- Background: a long side wall of a riveted, rainproof equipment box, 100 a year. Datum: its outer face at mid-length, on the ground; y toward the electronics room, z up, mm.
- The wall spans z10 to 335. The box's corners turn away by 45° at y±404; the end walls lap 25 behind this wall.
- 4 mm rivets: y±393, z32 to 322 every 29; y0/±120/±240/±360, z24; y0, z127/165/320.
- At each end, a deck with a foam gasket needs a seat 22 wide at z335, its bend included, running on round the corner, with M4 threads 14 in from the outer face at y±290.
- Handles: M6 screws at y±230/±350, z323, each pair through a plate 142 x 16 x 4 glued behind the wall, which spreads the pull; 190 N upward on one handle.
- Connector panel 112 x 160, centred on y325, z215, on a gasket 18 wide; M4 threads 47 to each side, at 0 and ±71 in height. Its connectors reach inside.
- A bulkhead is drawn on from inside by M5 nuts at y261, z80 to 300 every 55.

A flat wall with one fold does all of this. I cut it from 1.5 mm 5052 and fold the top edge inward as a 22 mm rim, which is the gasket's seat and also stiffens the edge near the handles. The bend takes its outer 3 mm, and leaves 19 level. The rim's ends are mitred at 22.5 degrees, half of the corner's turn, with a 1.5 mm gap to the next rim, so the seat runs on round the corner. Near the outer face the rim stops square, 5 mm short of the corner, beside a bend relief that cuts through the wall. These slots would let rain in under the gasket, so a bead of sealant must close them, the mitres and the riveted laps round the electronics room.

The window behind the connector panel is 76 x 124 mm, the panel less its gasket on all sides, with 6 mm corners. Six clinch nuts round it and two in the rim give the M4 threads, since the sheet is too thin to tap.

The bulkhead's five studs sit in 5 mm holes, flush with the outer face, and vanish under the powder coat. Nothing there can be unscrewed from outside, or leak past a screw head. The riveted laps are masked from the powder, since they earth this wall, and its connector panel carries the mains inlet.

The part in FreeCAD (millimetres):

```python
"""Left wall. x points outward, and the origin lies 277 inside the outer face. The panel and the studs are given in the box's axes, and turned by 180 degrees about z into the wall's."""

import math

import FreeCAD as App
import Part
from FreeCAD import Vector

UP = Vector(0, 0, 1)
RIGHT = Vector(1, 0, 0)
SIDES = (-1, 1)
CLEAR = {3: 3.4, 4: 4.5, 5: 5.5, 6: 6.6, 8: 9}  # ISO 273 medium
CLINCH_HOLE = {4: 5.4, 5: 6.4}  # self-clinching nuts
RIVET_HOLE = 4.1
STUD_D = 5
T, BEND_R = 1.5, 1.5  # skin and its inner bend radius
HALF_W, HALF_L, CORNER = 277, 462, 58
WALL_END_Y = HALF_L - CORNER + 1
FOOT_H = 10
WALL_TOP, RIM = 335, 22
RIM_END, MITRE, MITRE_GAP = 5, 22.5, 1.6  # the rim runs on round the corners, as a seat for the gasket; the gap is measured along the edges, and is 1.5 square across
RIM_L = 2 * (HALF_L - CORNER - RIM_END)
WALL_STUD_Y, WALL_STUD_Z, WALL_STUD_PITCH, WALL_STUD_COUNT = -261, 80, 55, 5  # flush under the paint, they draw the long walls onto the front bulkhead
SEAM_Y = 393
SEAM_Z = 32
SEAM_PITCH = 29
SEAM_RIVETS = 11
FLOOR_RIVET_Z = 24
HANDLE_Y = 290
HANDLE_Z = 323
HANDLE_HOLES = 120
DUCT_TOP = 140
UPRIGHT_TOP = 330
PANEL_Y, PANEL_Z, PANEL_W, PANEL_H, PANEL_RIM = -325, 215, 112, 160, 18  # connector panel

SEAM = [Vector(HALF_W, s * SEAM_Y, SEAM_Z + k * SEAM_PITCH) for s in SIDES for k in range(SEAM_RIVETS)]
SIDE_SILL = [Vector(HALF_W, k * 120, FLOOR_RIVET_Z) for k in range(-3, 4)]
DUCT_RIVETS = [Vector(HALF_W, 0, DUCT_TOP - 13)]
UPRIGHT_RIVETS = [Vector(HALF_W, 0, z) for z in (DUCT_TOP + 25, UPRIGHT_TOP - 10)]
SIDE_RIVETS = SEAM + SIDE_SILL + DUCT_RIVETS + UPRIGHT_RIVETS
RIM_INSET = 14
SIDE_HANDLES = [Vector(HALF_W, s * HANDLE_Y + e * HANDLE_HOLES / 2, HANDLE_Z) for s in SIDES for e in SIDES]
WALL_STUDS = [Vector(HALF_W, -WALL_STUD_Y, WALL_STUD_Z + k * WALL_STUD_PITCH) for k in range(WALL_STUD_COUNT)]
PANEL_SCREWS = [
    Vector(HALF_W, -PANEL_Y + s * (PANEL_W - PANEL_RIM) / 2, PANEL_Z + k * (PANEL_H - PANEL_RIM) / 2)
    for s in SIDES
    for k in (-1, 0, 1)
]


def holes(points, d, depth=12, way=RIGHT):
    return [Part.makeCylinder(d / 2, 2 * depth, p - way * depth, way) for p in points]


def fold(sheet):
    """The rim along the top of the sheet, with reliefs at its ends and mitred corners."""
    out = BEND_R + T
    x, z = HALF_W - out, WALL_TOP - out  # centre of the bend
    y = -RIM_L / 2
    tip = HALF_W - RIM

    cuts = [Part.makeBox(T + 2, RIM_L, out + 1, Vector(HALF_W - T - 1, y, z))]
    for s in SIDES:
        middle = s * (RIM_L + T) / 2
        cuts.append(Part.makeBox(T + 2, T, out + T, Vector(HALF_W - T - 1, middle - T / 2, z - T / 2)))
    sheet = sheet.cut(cuts)

    def on_bend(r, angle):
        a = math.radians(angle)
        return Vector(x + r * math.cos(a), y, z + r * math.sin(a))

    section = Part.Wire([
        Part.Arc(on_bend(out, 0), on_bend(out, 45), on_bend(out, 90)).toShape(),
        Part.makeLine(on_bend(out, 90), Vector(tip, y, WALL_TOP)),
        Part.makeLine(Vector(tip, y, WALL_TOP), Vector(tip, y, WALL_TOP - T)),
        Part.makeLine(Vector(tip, y, WALL_TOP - T), on_bend(BEND_R, 90)),
        Part.Arc(on_bend(BEND_R, 90), on_bend(BEND_R, 45), on_bend(BEND_R, 0)).toShape(),
        Part.makeLine(on_bend(BEND_R, 0), on_bend(out, 0)),
    ])
    flange = Part.Face(section).extrude(Vector(0, RIM_L, 0))

    end = RIM_L / 2 + RIM_END - MITRE_GAP / 2
    slope = math.tan(math.radians(MITRE))
    x1, x2 = tip - 5, HALF_W + 5
    y1, y2 = end - (HALF_W - x1) * slope, end + (x2 - HALF_W) * slope
    low = z - 5
    outline = Part.makePolygon([
        Vector(x1, -y1, low),
        Vector(x2, -y2, low),
        Vector(x2, y2, low),
        Vector(x1, y1, low),
        Vector(x1, -y1, low),
    ])
    flange = flange.common(Part.Face(outline).extrude(Vector(0, 0, out + 10)))
    return sheet.fuse(flange).removeSplitter()


def long_wall():
    wall = Part.makeBox(T, 2 * WALL_END_Y, WALL_TOP - FOOT_H, Vector(HALF_W - T, -WALL_END_Y, FOOT_H))
    wall = fold(wall)
    cuts = holes(SIDE_RIVETS, RIVET_HOLE, 3)
    cuts += holes(SIDE_HANDLES, CLEAR[6], 3)
    cuts += holes([Vector(HALF_W - RIM_INSET, s * HANDLE_Y, WALL_TOP) for s in SIDES], CLINCH_HOLE[4], 3, UP)
    return wall.cut(cuts)


window_w, window_h = PANEL_W - 2 * PANEL_RIM, PANEL_H - 2 * PANEL_RIM
window = Part.makeBox(10, window_w, window_h, Vector(HALF_W - 5, -PANEL_Y - window_w / 2, PANEL_Z - window_h / 2))
window = window.makeFillet(6, [e for e in window.Edges if e.BoundBox.XLength > 5])

wall = long_wall().cut(
    [window]
    + holes(PANEL_SCREWS, CLINCH_HOLE[4])
    + holes(WALL_STUDS, STUD_D, 3)
)

result = wall
Part.show(result)
```
